We need the screw and handle of a dental paste syringe: turned by finger and thumb, it drives a piston 55.5 mm forward and can draw it back.

Zero is the rear face of the fixed nut, with the syringe full; forward is positive. The nut is 4.6 mm long, with a Ø6 bore and one turn of right-hand thread: pitch 2.1 mm, inner Ø4.3, flanks 35° from square to the axis. The spindle is screwed in from behind, tip first.

The piston then snaps on. It has a Ø3 hole from 6.7 to 8.1, a room 4.1 mm wide ahead of that, and a domed seat of 2.6 mm radius with its apex at 13.3. The piston must not have to turn. Round it all is a Ø6.8 bore.

Loads: 150 N thrust, briefly 300 N; 20 N pull; 0.2 N·m. Width is limited to 28 mm. 500,000 a year, from moulds that open straight.

Thrust and torque go through a core that must fit a Ø4.3 opening, so I choose glass-filled nylon, PA6-GF30. It is injection moulded in two halves parted in the handle's plane. The 35° flanks leave those halves, except beside the parting line, where the helix makes them hook by (2.1 / 2π)² / (2 × tan 35° × 2) = 0.04 mm. The ridge as drawn has this undercut; before the mould is cut, its flanks must be thinned there by up to 0.04 mm, within 1 mm of the parting line.

The thread has a Ø4 root and Ø5.7 crest over 67 mm. A Ø3.9 neck joins it to the handle and sees 16 × 200 / (π × 3.9³) = 17 MPa in torsion. Near the end of the stroke the long core may bow, but the Ø6.8 bore catches it after 0.55 mm.

At the front, a Ø2.8 stem carries a Ø3.9 catch head with a square rear face for pulling. It ends in a 2.5 mm radius dome that swivels in the seat. The stem sees 24 MPa at 150 N.

The handle is two wings spanning 24.6 mm, offset 4 mm along the axis. They thicken from 2.5 mm at the tips to 4.4 at the hub.

CAD program (FreeCAD, mm):

```python
"""Spindle. Origin: the rear end of the thread, 60.8 mm behind the nut's rear face when the syringe is full. z points forward."""

from math import asin, cos, radians, sin, sqrt, tan

import FreeCAD as App
import Part
from FreeCAD import Vector

DRAFT = 1
FIT = 0.1  # a side, where the spindle's end turns in the piston
END_PLAY = 0.2  # along the axis
PITCH = 2.1
CREST_D, ROOT_D = 5.7, 4
FLANK, CREST_R = 35, 0.4
EXPOSED = 60.8  # thread behind the nut when the syringe is full
NECK_D, RUN_OUT = 3.9, 0.8
HANDLE_BACK = 10.2  # middle of the handle, behind the thread
HANDLE_SPAN = 24.6
WING_W, WING_OFFSET, WING_R = 11.6, 4, 2.8
BEND_OUT, BEND_OUT_R = 2.6, 12  # the S of the handle's edges: distance from the axis, radius
BEND_IN, BEND_IN_R = 4, 6
HUB_W, HANDLE_EDGE_R = 9, 0.3
HUB_T, WING_T, TIP_T = 4.4, 3, 2.4
STEM_D = 2.8
HEAD_D, HEAD_L, HEAD_LAND, HEAD_RAMP = 3.9, 5, 0.8, 2.2  # the catch head passes through the nut's thread
DOME_R = 2.5  # its tip, which swivels in the piston and steadies the spindle
COLLAR_L = 15.3  # the collar holds the nut, and shares its rear face
BARREL_SHOWN = 57.9  # between collar and cap
STROKE = 55.5  # sweeps 2 ml
CONE_L = 1
WEB_T = 2.2
LIP_L = 2.4
JAW_T = 1.4
ARM_L = 4
CAP_AT = COLLAR_L + BARREL_SHOWN
SOCKET_DEPTH = JAW_T + END_PLAY + HEAD_L
PISTON_L = JAW_T + ARM_L + WEB_T + LIP_L
PISTON_AT = CAP_AT - CONE_L - STROKE - PISTON_L
THREAD_L = EXPOSED + PISTON_AT - 2 * END_PLAY


def slope(angle):
    return tan(radians(angle))


def dome_rim(tip, play=0):
    """The rim of the spindle's domed tip, or of its seat, whose apex lies at tip."""
    ball, r = DOME_R + play, STEM_D / 2 + play
    return r, tip - ball + sqrt(ball**2 - r**2)


def flank_apex(play=0):
    """Radius at which the two flanks of the spindle's ridge would meet."""
    return CREST_D / 2 - CREST_R + (CREST_R + play) / sin(radians(FLANK))


def coils():
    """The spindle's ridge, turn by turn."""
    foot, apex = ROOT_D / 2 - FIT, flank_apex()
    half = (apex - foot) * slope(FLANK)
    x = CREST_D / 2 - CREST_R + CREST_R * sin(radians(FLANK))
    z = CREST_R * cos(radians(FLANK))
    crest = Part.Arc(Vector(x, 0, -z), Vector(CREST_D / 2, 0, 0), Vector(x, 0, z)).toShape()
    flanks = Part.makePolygon([Vector(x, 0, z), Vector(foot, 0, half), Vector(foot, 0, -half), Vector(x, 0, -z)])
    ridge = Part.Wire([crest, *flanks.Edges])
    # drawn large and scaled down: a helix fine enough for the turns to meet end to end
    large = 1000
    helix = Part.makeHelix(large * PITCH, large * PITCH, large * ROOT_D / 2)
    helix.scale(1 / large)
    turn = helix.makePipeShell([ridge], True, True)
    return [turn.translated(Vector(0, 0, RUN_OUT + (k - 1.5) * PITCH)) for k in range(int(THREAD_L / PITCH) + 3)]


def handle_outline(y):
    """The handle's drafted outline, at y from its middle plane."""
    tip, rear = HANDLE_SPAN / 2, -(WING_W + WING_OFFSET) / 2
    # x, z and radius, negative where the outline is hollow
    edge = [
        (-tip, rear, WING_R),
        (-BEND_OUT, rear, BEND_OUT_R),
        (BEND_IN, rear + WING_OFFSET, -BEND_IN_R),
        (tip, rear + WING_OFFSET, WING_R),
    ]
    corners = [*edge, *[(-x, -z, r) for x, z, r in edge]]
    points = [Vector(x, y, z) for x, z, r in corners]
    inset = y * slope(2 * DRAFT)

    arcs = []
    for i, corner in enumerate(points):
        r = corners[i][2]
        back = (points[i - 1] - corner).normalize()
        ahead = (points[(i + 1) % len(points)] - corner).normalize()
        middle = (back + ahead).normalize()
        half = back.getAngle(ahead) / 2
        centre = corner + middle * (abs(r) / sin(half))
        reach = abs(r) / tan(half)
        arc = [corner + back * reach, centre - middle * abs(r), corner + ahead * reach]
        arcs.append([centre + (p - centre) * ((r - inset) / r) for p in arc])

    edges = []
    for arc, following in zip(arcs, arcs[1:] + arcs[:1]):
        edges += [Part.Arc(*arc).toShape(), Part.makeLine(arc[2], following[0])]
    return Part.Wire(edges)


def handle_plate():
    """Two wings, offset along the axis, which swell to a hub."""
    plate = Part.makeLoft([handle_outline(0), handle_outline(HUB_T)], True, True)

    end = HANDLE_SPAN / 2 + 1
    wing = (Vector(end, TIP_T / 2, 0) - Vector(HUB_W / 2, WING_T / 2, 0)).normalize()
    left, top, right = (
        Vector(x, y, -WING_W) for x, y in ((-HUB_W / 2, WING_T / 2), (0, HUB_T / 2), (HUB_W / 2, WING_T / 2))
    )
    rise = Part.BSplineCurve()
    rise.interpolate(Points=[left, top], InitialTangent=Vector(wing.x, -wing.y, 0), FinalTangent=Vector(1, 0, 0))
    fall = Part.BSplineCurve()
    fall.interpolate(Points=[top, right], InitialTangent=Vector(1, 0, 0), FinalTangent=Vector(wing.x, wing.y, 0))
    wings = Part.makePolygon([
        right,
        Vector(end, TIP_T / 2, -WING_W),
        Vector(end, 0, -WING_W),
        Vector(-end, 0, -WING_W),
        Vector(-end, TIP_T / 2, -WING_W),
        left,
    ])
    section = Part.Face(Part.Wire([rise.toShape(), fall.toShape(), *wings.Edges])).extrude(Vector(0, 0, 2 * WING_W))

    half = plate.common(section)
    rims = []
    for e in half.Edges:
        start, stop = e.Vertexes[0].Point, e.Vertexes[-1].Point
        if min(start.y, stop.y) > 1 and abs(start.z - stop.z) < WING_W / 2:
            rims.append(e)
    half = half.makeFillet(HANDLE_EDGE_R, rims)
    return half.fuse(half.mirror(Vector(0, 0, 0), Vector(0, 1, 0)))


def turned(wire):
    """The solid that a closed profile in the xz plane sweeps about the axis."""
    return Part.Face(wire).revolve(Vector(0, 0, 0), Vector(0, 0, 1), 360)


clear, tip = CREST_D / 2 + RUN_OUT, EXPOSED + PISTON_AT + SOCKET_DEPTH
head_at = tip - HEAD_L

# neck, and the thread's run-out at both ends
neck = Part.makeCylinder(NECK_D / 2, HANDLE_BACK, Vector(0, 0, -HANDLE_BACK))
neck = neck.rotated(Vector(0, 0, 0), Vector(0, 0, 1), 45)  # keeps its seam off the handle's edges
envelope = turned(Part.makePolygon([
    Vector(x, 0, z)
    for x, z in (
        (0, 0), (NECK_D / 2, 0), (clear, 2 * RUN_OUT), (clear, THREAD_L - 2 * RUN_OUT),
        (NECK_D / 2 - FIT, THREAD_L), (0, THREAD_L), (0, 0),
    )
]))

# stem and catch head
dome_mid = asin(STEM_D / 2 / DOME_R) / 2
profile = [
    Vector(x, 0, z)
    for x, z in (
        (0, tip),
        (0, THREAD_L),
        (STEM_D / 2 + END_PLAY, THREAD_L),
        (STEM_D / 2, THREAD_L + END_PLAY),
        (STEM_D / 2, head_at),
        (HEAD_D / 2, head_at),
        (HEAD_D / 2, head_at + HEAD_LAND),
        (STEM_D / 2, head_at + HEAD_LAND + HEAD_RAMP),
        dome_rim(tip),
    )
]
dome = Part.Arc(
    profile[-1],
    Vector(DOME_R * sin(dome_mid), 0, tip - DOME_R + DOME_R * cos(dome_mid)),
    profile[0],
).toShape()
stem = turned(Part.Wire([*Part.makePolygon(profile).Edges, dome]))

core = Part.makeCylinder(ROOT_D / 2, HANDLE_BACK + THREAD_L + 4 * PITCH, Vector(0, 0, -HANDLE_BACK))
thread = core.multiFuse(coils()).removeSplitter().common(envelope)
handle = handle_plate().translated(Vector(0, 0, -HANDLE_BACK)).fuse(neck)
spindle = thread.fuse(stem).fuse(handle).removeSplitter()

result = spindle
Part.show(result)
```
